- Joins a suction tool's stem to a robot's flange, 35 mm to one side of its axis.
- Datum: flange centre, in the flange's face.
- Flange: ISO 9409-1-31.5-4-M5, 40 mm across; 20 H7 recess in its middle, four M5 threads on a 31.5 mm circle at 45°, 5 H7 hole for a pin, 7 mm deep, at (15.75, 0).
- Stem: its foot is 24 mm square, centred at (-35, 0), on the side away from the robot. Two M4 screws come from the robot's side at (-38.5, -3.5) and (-31.5, 3.5); nothing may stand out there.
- Load: a 2 kg packet held level 242 mm out and thrown about at three times its weight, so about 15 N m in bending, stem included.
- Its weight counts against the payload.
- Changed by hand in the cell; 1,000 a year.

The plate must be light and stiff, and repeat its place when it is changed. It is milled from 7075-T6. Spigot, seat and holes are cut in one set-up, so the stem's place follows from the flange.

A spigot of 19.94 mm, 3 long, centres it in the recess, and the pin sets its angle. The pin is pressed into this plate, so it stays with the tool.

Seen from the front it is a pear: 42 mm wide over the flange, narrowing to 24 at the stem's foot. It is 6 mm thick. Just beyond the flange's edge, about 36 mm of width carries the 15 N m: 36 × 6² / 6 = 216 mm³ gives 70 MPa, a small part of what 7075 bears.

The stem's screws are countersunk from the robot's side and lie flush. Below each countersink nearly 4 mm of plate remain.

The part in CadQuery (millimetres):

```python
"""Tool plate."""

import cadquery as cq

LEAD = 0.5
GRIP = 0.03
CLEAR = {3: 3.4, 4: 4.5, 5: 5.5, 6: 6.6, 8: 9, 10: 12}
SINK = {3: 6.8, 4: 9}  # countersinks for ISO 10642
FLANGE_CIRCLE = 31.5
FLANGE_RECESS = 20
FLANGE_PIN = 5
PLATE_THICK, PLATE_ROUND, STEM_AT = 6, 42, (-35, 0)
STEM_FOOT = 24
STEM_SCREWS = ((-3.5, -3.5), (3.5, 3.5))

PLATE_END = STEM_AT[0] - STEM_FOOT / 2
PLATE_OUTLINE = ((PLATE_ROUND / 2, -PLATE_ROUND / 2), (PLATE_ROUND / 2, PLATE_ROUND / 2), (-12, PLATE_ROUND / 2),
                 (PLATE_END, STEM_FOOT / 2), (PLATE_END, -STEM_FOOT / 2), (-12, -PLATE_ROUND / 2))
PLATE_SPIGOT = (FLANGE_RECESS - 0.06, 3)  # ISO 9409-1 recess

plate = (
    cq.Workplane("XY")
    .polyline(PLATE_OUTLINE)
    .close()
    .extrude(PLATE_THICK)
    .edges("|Z exc (<X or >X)").fillet(12)
    .edges("|Z and >X").fillet(PLATE_ROUND / 2 - 1)
    .edges("|Z and <X").fillet(2)
)

# flange screws
plate = (
    plate.faces(">Z").workplane(origin=(0, 0, PLATE_THICK))
    .polarArray(FLANGE_CIRCLE / 2, 45, 360, 4)
    .hole(CLEAR[5])
)

# flange pin
plate = (
    plate.faces(">Z").workplane(origin=(0, 0, PLATE_THICK))
    .pushPoints([(FLANGE_CIRCLE / 2, 0)])
    .hole(FLANGE_PIN - GRIP)
)

# stem screws, countersunk from below, where the workplane's y axis points to -Y
underside = cq.Plane(origin=(*STEM_AT, 0), xDir=(1, 0, 0), normal=(0, 0, -1))
plate = (
    plate.copyWorkplane(cq.Workplane(underside))
    .pushPoints([(x, -y) for x, y in STEM_SCREWS])
    .cskHole(CLEAR[4], SINK[4], 90)
)

spigot = (
    cq.Workplane("XY")
    .circle(PLATE_SPIGOT[0] / 2)
    .extrude(-PLATE_SPIGOT[1])
    .faces("<Z").edges().chamfer(LEAD)
)

result = plate.union(spigot)
```
